Where a servomotor sticks out through the flat, painted side cover of a robot's elbow, the gap round it must be shut against splashed coolant and dust. The motor's body is 99 mm square, with a square notch in each corner that starts 32.7 mm from the centre lines; the cover's opening has the same shape, 1.5 mm larger all round. The cover is drawn off over the motor for service, and the motor runs warm. Yearly need: 400.

The gap is 1.5 mm wide and follows a notched outline, which no standard seal fits. A flat ring cut from 1 mm NBR sheet does, and NBR stands oil and coolant. The laser cuts it without a tool.

The inner edge follows the motor's outline but is 1 mm smaller all round, so it bears on the body as a light lip. The outer edge lies 2 mm beyond the cover's opening, and that margin is glued to the cover. The ring is then 4.5 mm wide, of which 2.5 mm is free to bend.

Being thin, the lip gives way when the cover is drawn off over the motor. It keeps out splashes only; it would not hold back standing water.

The overlap of 1 mm lets the lip touch all round even when cover and motor are out of line. The cover's M4 screws pass 4.5 mm holes, so it can sit 0.25 mm off centre. The motor's M8 screws pass 9 mm holes on a 115 mm circle, so it can sit 0.5 degrees askew, which moves the sides of its notches by up to another 0.41 mm, 47.5 mm out from the centre line. Together that is 0.66 mm, so 0.34 mm of the overlap is left for error in gluing the ring to the cover. An overlap of only 0.3 mm would leave a gap of nearly 0.4 mm that coolant could enter.

The part in FreeCAD (millimetres):

```python
"""Motor 3 collar."""

import math
import FreeCAD as App
import Part
from FreeCAD import Vector

Z = Vector(0, 0, 1)
HEAD = {3: 5.5, 4: 7, 5: 8.5, 6: 10, 8: 13, 10: 16, 12: 18}
GASKET = 1

MEDIUM = {"side": 100, "circle": 115, "screw": 8}


def polar(r, angle):
    return r * math.cos(math.radians(angle)), r * math.sin(math.radians(angle))


def circle_of(d, count):
    return [polar(d / 2, 360 * k / count) for k in range(count)]


def corners(points):
    """Start, middle and end of the arc at each corner (u, v, radius) of a closed outline."""
    arcs = []
    for k, (u, v, r) in enumerate(points):
        corner = Vector(u, v, 0)
        back, ahead = ((Vector(*points[n % len(points)][:2], 0) - corner).normalize() for n in (k - 1, k + 1))
        half = back.getAngle(ahead) / 2
        leg = r / math.tan(half)
        arcs.append((corner + back * leg, corner + (back + ahead).normalize() * (r / math.sin(half) - r), corner + ahead * leg))
    return arcs


def outline(points):
    """A face of straight lines and rounded corners."""
    arcs = corners(points)
    edges = []
    for (start, middle, end), following in zip(arcs, arcs[1:] + arcs[:1]):
        edges.append(Part.Arc(start, middle, end).toShape())
        edges.append(Part.LineSegment(end, following[0]).toShape())
    return Part.Face(Part.Wire(edges))


def plate(t, edge, cutouts=()):
    part = outline(edge).extrude(Z * t)
    for points in cutouts:
        part = part.cut(outline(points).extrude(Z * t))
    return part


def motor_section(motor, more=0.0):
    """A motor's body: square, with its corners notched for the screws."""
    head = HEAD[motor["screw"]]
    side, notch = motor["side"] / 2 + more, motor["circle"] / 2 / math.sqrt(2) - head / 2 - 1 + more
    quarter = [(side, notch, 2), (notch, notch, head / 2), (notch, side, 2)]
    return [(u * c - v * s, u * s + v * c, r) for c, s in circle_of(2, 4) for u, v, r in quarter]


MOTOR3_COLLAR = (GASKET, motor_section(MEDIUM, 3), [motor_section(MEDIUM, -1.5)])  # its lip shuts the gap round the motor, and overlaps it by more than the play in the screw holes

result = plate(*MOTOR3_COLLAR)
Part.show(result)
```
